One part joins a servomotor to a gearbox, 2,500 times a year, and carries the bevel pinion's bearings between oil on one side and a coupling on the other. From its joint face, which a shim of nominally 0.5 mm parts from the gearbox, z toward the motor and y down, it enters a 50 mm H7 bore that ends at z = -21.5 and meets M6 threads at (±25, ±25); two taper bearings with cups 42 mm across and 12 wide stand with their backs at z = -8.5 and -3.5, and a 42 x 7 shaft seal follows at z = 15 to 22. The motor's side, at z = 56, has a 160 mm flange with a 110 mm register 3.5 high and four M8 studs on a 130 mm circle, at 45 degrees to x and y, with their nuts behind the flange; a coupling 55 mm across turns from z = 27.5 on, the motor weighs 10 kg with its weight 180 mm out, and oil that weeps past the seal must be able to leave.

The motor's weight is a mild load, 18 N m at the joint, so 4 mm walls in die-cast A380 with four outside ribs are enough. The hollow round the coupling is at least 64 mm square, which leaves over 4 mm of air beside it.

The two bearings share a 5 mm shoulder. Both seats and the nose are turned in one chucking, so they run true to each other. The seats are 41.96 mm, a press fit for the cups. Pressing the cups in swells the thin nose, so it is turned to 49.96 mm and still slides into its bore. An O-ring groove lies almost wholly over the shoulder, where the metal is thickest.

A tube inside the hollow carries the shaft seal. The M6 screws pass the 6.5 mm floor and are reached from the motor's side. The flange has eight 9 mm holes and is cored out between them. A 4 mm hole along z through the flange at (10, 50), from the register's recess to the flange's back, drains the coupling space. The hollow's floor falls toward the motor, into that recess, which reaches 55 mm below the axis; a hole in the hollow's underside would have its mouth only 34 mm below it, so oil could stand 21 mm deep against the motor's side before it ran out. The lower edge of the hole in the flange is 52 mm below the axis, so at most 3 mm of oil stays.

The part in CadQuery (millimetres):

```python
"""Input bell: z = 0 on its joint face, z toward the motor, y down."""

import math
import cadquery as cq

LEAD = 0.5  # lead-in chamfer of shaft ends and bores
STOCK = 0.6  # machining stock on the die castings
CORD_DEPTH = 1.5
CORD_SLOT = 2.8
CLEAR = {3: 3.4, 4: 4.5, 6: 6.6, 8: 9}
INPUT_BEARING = (20, 42, 15)
SHIM = 0.5  # nominal, between the gearbox and the joint face: picked to set the bevel pinion's depth
CENTRES = 56  # in the gearbox, from its output shaft, where NECK_Y and BELL_Y start, to its intermediate shaft, where PINION_BACK starts
NECK_Y = 111
NECK_W = 71
NECK_BORE = 50
NECK_SCREW = 25
BELL_Y = NECK_Y + SHIM
BELL_L, BELL_FLANGE_T, FLANGE_D = 56, 12, 160
FLANGE_PCD, REGISTER, REGISTER_H = 130, 110, 3.5  # IEC 71 B5
BELL_TOP_W, BELL_WALL, BELL_FLOOR, RIB_R = 77, 4, 6.5, 53
NOSE_L, NOSE_GROOVE, TUBE_L = 20.5, -6, 22
NOSE_D = NECK_BORE - 0.04  # the pressed-in cups swell the nose, which must still slide into the neck
CUP_SHOULDER, CUP_SEAT = 37, INPUT_BEARING[1] - 0.04  # the seats are P7
DRAIN_D, DRAIN_X, DRAIN_Y = 4, 10, 50  # through the flange, low in the register's recess: what weeps past the shaft seal runs out here
PINION_BACK = 32
SPACER = (20.1, 25, 5)
CUP_FRONT = CENTRES + PINION_BACK + INPUT_BEARING[2] - BELL_Y
CUP_REAR = CUP_FRONT + SPACER[2]


def polar(r, angle):
    return r * math.cos(math.radians(angle)), r * math.sin(math.radians(angle))


def square(half):
    return [(x * half, y * half) for x, y in ((1, 1), (-1, 1), (-1, -1), (1, -1))]


FLANGE_HOLES = [polar(FLANGE_PCD / 2, 45 * k) for k in range(8)]


def rounded(width, height, radius, z, x=0):
    sketch = cq.Sketch().rect(width, height).vertices().fillet(radius).reset()
    return sketch.moved(cq.Location(cq.Vector(x, 0, z)))


def tapered(low, high):
    """A straight-sided solid between two sketches."""
    return cq.Workplane("XY").placeSketch(low, high).loft(ruled=True)


def revolved(points):
    """A closed outline of (radius, z) points, revolved about z."""
    return cq.Workplane("XZ").polyline(points).close().revolve(360, (0, 0, 0), (0, 1, 0))


def turned(outside):
    """The solid between the z axis and a line that runs toward +z."""
    return revolved(outside + [(0, outside[-1][1]), (0, outside[0][1])])


def mouth(d, z, depth, way=1, lead=LEAD):
    """A flat-bottomed bore with a lead-in, which enters at z and runs toward way."""
    return revolved([(0, z), (d / 2 + lead, z), (d / 2, z + way * lead), (d / 2, z + way * depth), (0, z + way * depth)])


def band(inner, outer, start, end):
    """A plain ring or groove, by its diameters."""
    return revolved([(inner / 2, start), (outer / 2, start), (outer / 2, end), (inner / 2, end)])


def level_edges(body, z):
    """The edges of a body that lie at that z."""
    return body.edges().filter(lambda edge: all(abs(edge.positionAt(t).z - z) < 0.01 for t in (0, 0.5, 1)))


def joint_edges(body, first, second):
    """The edges of a body along which the two solids it was joined from meet."""

    def on_both(edge):
        middle = cq.Vertex.makeVertex(*edge.positionAt(0.5).toTuple())
        return all(part.val().distance(middle) < 0.01 for part in (first, second))

    return body.edges().filter(on_both)


def bell_casting():
    back, top = BELL_L - BELL_FLANGE_T, BELL_L + STOCK
    cup, nose, rim = INPUT_BEARING[1] / 2 - STOCK, NECK_BORE / 2 + STOCK, FLANGE_D / 2 + STOCK
    bell = tapered(rounded(NECK_W, NECK_W, 11, -STOCK), rounded(BELL_TOP_W, BELL_TOP_W, 14, back))
    bell = bell.union(turned([(rim - 0.2, back), (rim + 0.1, top)]))
    reach = BELL_TOP_W / 2 + 1
    bell = bell.edges(cq.selectors.BoxSelector((-reach, -reach, back - 0.1), (reach, reach, back + 0.1), boundingbox=True)).fillet(3)
    for angle in range(0, 360, 90):  # ribs
        rib = tapered(rounded(8, 4.4, 2, 3, NECK_W / 2 - 4.2), rounded(RIB_R - 30, 6, 2, back + 0.5, RIB_R / 2 + 15))
        rib = rib.rotate((0, 0, 0), (0, 0, 1), angle)
        bell = joint_edges(bell.union(rib), bell, rib).fillet(1.5)
    bell = bell.union(turned([(nose - 0.1, -NOSE_L - STOCK), (nose + 0.25, 0)]))
    # hollow toward the motor, round the bearing tube
    inner, outer = NECK_W + 1 - 2 * BELL_WALL, BELL_TOP_W + 1 - 2 * BELL_WALL
    bell = bell.cut(tapered(rounded(inner, inner, 7.5, BELL_FLOOR), rounded(outer, outer, 10.5, back + 6)))
    bell = level_edges(bell, BELL_FLOOR).fillet(2)
    bell = bell.cut(turned([(REGISTER / 2 - 0.9, back + 6), (REGISTER / 2 - 0.5, top)]))
    bell = bell.union(turned([(nose + 0.3, BELL_FLOOR - 1), (nose - 0.7, TUBE_L + STOCK)]))
    shoulder = CUP_SHOULDER / 2 - STOCK
    bell = bell.cut(turned([(cup + 0.1, -NOSE_L - STOCK), (cup - 0.4, CUP_FRONT - STOCK), (shoulder - 0.4, CUP_FRONT - STOCK), (shoulder, CUP_REAR + STOCK), (cup - 0.6, CUP_REAR + STOCK), (cup + 0.1, TUBE_L + STOCK)]))
    pockets = (  # the flange is cored between its bosses
        cq.Sketch()
        .circle(FLANGE_D / 2 - 3)
        .circle(REGISTER / 2 + 4, mode="s")
        .push([cq.Location(cq.Vector(x, y, 0), cq.Vector(0, 0, 1), 45 * k) for k, (x, y) in enumerate(FLANGE_HOLES)])
        .polygon([(-10, -7.5), (2.5, -7.5), (8, -2), (14, -2), (14, 2), (8, 2), (2.5, 7.5), (-10, 7.5), (-10, -7.5)], mode="s")
        .reset()
        .vertices()
        .fillet(1.5)
        .reset()
    )
    bell = bell.cut(cq.Workplane("XY", origin=(0, 0, top)).workplane(invert=True).placeSketch(pockets).extrude(top - back - 5.5, taper=4))
    bell = level_edges(bell, back + 5.5).fillet(0.8)
    core = turned([(3.7, back), (4.2, top)])
    for x, y in FLANGE_HOLES:
        bell = bell.cut(core.translate((x, y, 0)))
    return bell


bell = (
    bell_casting()
    .intersect(turned([(NOSE_D / 2 - 1, -NOSE_L), (NOSE_D / 2, -NOSE_L + 1), (NOSE_D / 2, 0), (FLANGE_D / 2, 0), (FLANGE_D / 2, BELL_L - LEAD), (FLANGE_D / 2 - LEAD, BELL_L)]))
    .cut(band(NECK_BORE - 2 * CORD_DEPTH, NECK_BORE, NOSE_GROOVE, NOSE_GROOVE + CORD_SLOT))
    .cut(mouth(REGISTER, BELL_L, REGISTER_H + 1, -1))
    .cut(band(0, NECK_BORE + 3, TUBE_L, TUBE_L + 1))
    .cut(mouth(CUP_SEAT, TUBE_L, TUBE_L - CUP_REAR, -1))
    .cut(mouth(CUP_SEAT, -NOSE_L, NOSE_L + CUP_FRONT))
    .copyWorkplane(cq.Workplane("XY", origin=(0, 0, BELL_L)))
    .pushPoints([(0, 0)])
    .hole(CUP_SHOULDER)
    .pushPoints(FLANGE_HOLES)
    .hole(CLEAR[8])
    .pushPoints(square(NECK_SCREW))
    .hole(CLEAR[6])
    .pushPoints([(DRAIN_X, DRAIN_Y)])
    .hole(DRAIN_D)
)

result = bell
```
